The left shoulder joint of an arm support needs its main housing. Datum: lift axis, mid-plane; x outward, y forward, z up, in mm.

- Swing pin: 10 diameter, vertical at y −28, pressed in from z −42 to −26. Stop dowel: 4 × 16, pressed in 8 deep from below, at x 3.1, y −39.6.
- Lever: hub 12 wide, on a 698 bearing (19 × 6) starting at x −6.5. The lever is 15 wide and must stop hanging plumb.
- Sheave yoke: 16 wide, y −30.4 to −9, travelling between z 14 and 51.
- Knob: 10 mm shank at y −18, above the yoke, thrust 1.8 kN; 3 mm keeper pin at y −23.3, z 54.5.
- Outer cheek from x 6.5: M3 screws at y −39, z −14, 6, 22, 42.
- Park bolt: 5 mm spigot at y −16.5, z −2.9. Bumper pin: 5 mm at y 1.3, z 43.1.

Rain and grit. 100 a year.

Sheave, lever and swing pin must stay in line under the cord's pull, so one milled 7075 block holds them. It is a C in side view: a 16 mm base for the swing pin, a rear web and a roof for the knob. The outer side is open, so lever and yoke go in sideways before the cheek closes it.

The roof is 7 mm thick. Taken as a cantilever from the web, it sees 1,800 N × 12.5 mm on 28 × 7² / 6 = 229 mm³, or 98 MPa.

The lever's room is 13 mm wide, 0.5 mm clear on each side of the hub. The inner wall is 7.5 mm thick: 6 mm of bearing seat and 1.5 mm behind the outer ring. The yoke's track is 16.4 mm wide.

The base's front face lies 7.5 mm behind the axis, half the lever's width, and stops it plumb. Pockets and blind holes take out idle metal.

The model, in CadQuery:

```python
"""Shoulder head left. Drawn as the right one, with x outward, then mirrored: in the result x points inward."""

import math
import cadquery as cq

X, Y, Z = cq.Vector(1, 0, 0), cq.Vector(0, 1, 0), cq.Vector(0, 0, 1)


def Bore(at, way, d, depth, kind="drill", through=True):
    return at, way, d, depth, kind, through


LIFT_AHEAD = 28
LIFT_ABOVE = 42
SWING = (-45, 75)
LIFT = (0, 160)
TIGHT = 0.04  # interference of pressed shafts; dowel holes are reamed half of it under size
DOWEL = 4
SHEAVE_R = 10
SWING_PIN_D = 10
SWING_STOP_R = 12
SWING_STOP_L = 8
HEAD_T, LEVER_ROOM, YOKE_ROOM, HEAD_BASE, HEAD_ROOF, HEAD_TOP = 28, 13, 16, -26, 51, 58
LEVER_W = 15
BUMPER, BUMPER_REACH = (5, 12, 12), 41  # a rubber sleeve ends the lift
PARK_R = 16.8
PARK_ANGLE = 190
PARK_SPIGOT = 5
HEAD_OUTLINE = [(-LEVER_W / 2, -LIFT_ABOVE), (-LEVER_W / 2, HEAD_BASE + 2, 2.6), (14, -8, 10), (15, 12, 20), (7.5, HEAD_ROOF), (3, HEAD_TOP, 4), (-48, HEAD_TOP, 6), (-44, -LIFT_ABOVE, 2)]
HEAD_SCREWS, HEAD_REAR = [(-39, -14), (-39, 6), (-39, 22), (-39, 42)], -30.5
HEAD_POCKETS = [(-27, -12.5, 15, 48), (-6, 7.5, 13, 36)]
BEARING = (8, 11.5, 19, 6)  # 698: bore, inner ring, outside, width
YOKE_Y = SHEAVE_R - LIFT_AHEAD
YOKE_Z = 26
YOKE_TRAVEL = 6
YOKE_SIZE = (-12.4, 9, -6, 19)
KNOB_SHANK = 10
KEEPER_D = 3


def polar(r, angle, about=(0, 0)):
    return (about[0] + r * math.cos(math.radians(angle)), about[1] + r * math.sin(math.radians(angle)))


def outline(corners):
    """A polygon; a third number rounds that corner."""
    points = [c[:2] for c in corners]
    sketch = cq.Sketch().polygon(points + points[:1])
    for corner in corners:
        if len(corner) > 2:
            nearest = cq.selectors.NearestToPointSelector((*corner[:2], 0))
            sketch = sketch.reset().vertices(nearest).fillet(corner[2])
    return sketch.reset()


def panel(u0, u1, v0, v1, r=0):
    return outline([(*p, r) if r else p for p in ((u0, v0), (u1, v0), (u1, v1), (u0, v1))])


def disc(d):
    return cq.Sketch().circle(d / 2)


def prism(sketch, a, b):
    """Extrudes a sketch of (y, z) along x, from a to b."""
    return cq.Workplane("YZ", origin=(a, 0, 0)).placeSketch(sketch).extrude(b - a)


def across(sketch, w):
    return prism(sketch, -w / 2, w / 2)


def spin(profile, at, way):
    """Revolves a profile of (radius, height) about an axis along x or z."""
    plane = cq.Plane(origin=at, xDir=Y, normal=Y.cross(way))
    return cq.Workplane(plane).polyline(profile).close().revolve(360, (0, 0), (0, 1))


COARSE = {3: 0.5, 4: 0.7, 5: 0.8, 6: 1, 8: 1.25}
POINT = 0.18  # height of a 140 degree drill point, in diameters
TAP_RUN = 3  # pitches drilled beyond a blind thread


def drill(body, bores):
    for at, way, d, depth, kind, through in bores:
        profile = [(0, 0), (d / 2, 0), (d / 2, depth), (0, depth)]
        if kind == "ream" and round(d) >= 8:  # lead-in
            profile[1:2] = [(d / 2 + 0.3, 0), (d / 2, 0.3)]
        if kind in ("tap", "ream") and not through:
            core, end = (d - COARSE[d], depth + TAP_RUN * COARSE[d]) if kind == "tap" else (d - 0.2, depth + 0.6)
            profile[-1:] = [(core / 2, depth), (core / 2, end), (0, end + POINT * core)]
        body = body.cut(spin(profile, at, way))
    return body


SWING_STOP_AT = 270 + sum(SWING) / 2
SWING_STOP = polar(SWING_STOP_R, SWING_STOP_AT, (0, -LIFT_AHEAD))
BUMPER_AT, PARK_AT = polar((LEVER_W + BUMPER[1]) / 2, LIFT[1], polar(BUMPER_REACH, LIFT[1] - 90)), polar(PARK_R, PARK_ANGLE)
CHEEK_T = (HEAD_T - LEVER_ROOM) / 2
KNOB_KEEPER = (YOKE_Y - 5.3, (HEAD_ROOF + HEAD_TOP) / 2)
HEAD_BORES = [Bore((0, -LIFT_AHEAD, -LIFT_ABOVE), Z, SWING_PIN_D, LIFT_ABOVE + HEAD_BASE, "ream"), Bore((*SWING_STOP, -LIFT_ABOVE), Z, DOWEL - TIGHT / 2, SWING_STOP_L, "ream", False),
              Bore((HEAD_T / 2, *KNOB_KEEPER), -X, KEEPER_D, HEAD_T), Bore((0, YOKE_Y, HEAD_TOP), -Z, KNOB_SHANK, HEAD_TOP - HEAD_ROOF, "ream"),
              *(Bore((LEVER_ROOM / 2, *at), -X, 3, 9, "tap", False) for at in HEAD_SCREWS),
              Bore((-LEVER_ROOM / 2, *PARK_AT), -X, PARK_SPIGOT, CHEEK_T, "ream"), Bore((-LEVER_ROOM / 2, *BUMPER_AT), -X, BUMPER[0] + 0.1, 3.6, "flat", False)]
HEAD_CORES = [*(Bore((LEVER_ROOM / 2, -38, z), -X, d, 18, "flat", False) for z, d in ((-4, 11), (14, 9), (32, 11))),  # lightening, under the cheek and from below
              *(Bore((s * 7, -15.5, -LIFT_ABOVE), Z, 9, 12, "flat", False) for s in (-1, 1))]


def head_seats(body):
    """The yoke's track and the bearing seats, alike in head and cheek"""
    _, front, low, _ = YOKE_SIZE
    body = body.cut(across(panel(HEAD_REAR, YOKE_Y + front + 0.1, YOKE_Z - YOKE_TRAVEL + low, HEAD_ROOF, 2.7), YOKE_ROOM + 0.4))
    body = body.cut(across(panel(-LIFT_AHEAD - 8, -LIFT_AHEAD + 6, HEAD_BASE, HEAD_BASE + 6, 2.7), LEVER_ROOM))  # run-out of the swing pin's bore
    for pocket in HEAD_POCKETS:
        body = body.cut(across(panel(*pocket, 5.2), HEAD_T - 5))
    body = body.cut(across(disc(BEARING[2]), LEVER_ROOM + 2 * BEARING[3]))
    return body.cut(across(disc(BEARING[2] - 4), LEVER_ROOM + 2 * BEARING[3] + 0.6))


def make_shoulder_head_right():
    head = (
        across(outline(HEAD_OUTLINE), HEAD_T)
        .cut(prism(panel(-60, 30, HEAD_BASE, HEAD_ROOF), LEVER_ROOM / 2, HEAD_T))
        .cut(across(panel(HEAD_REAR, 30, HEAD_BASE, HEAD_ROOF, 2.7), LEVER_ROOM))
    )
    return drill(head_seats(head), HEAD_BORES + HEAD_CORES)


part = make_shoulder_head_right()

result = part.mirror("YZ")
```
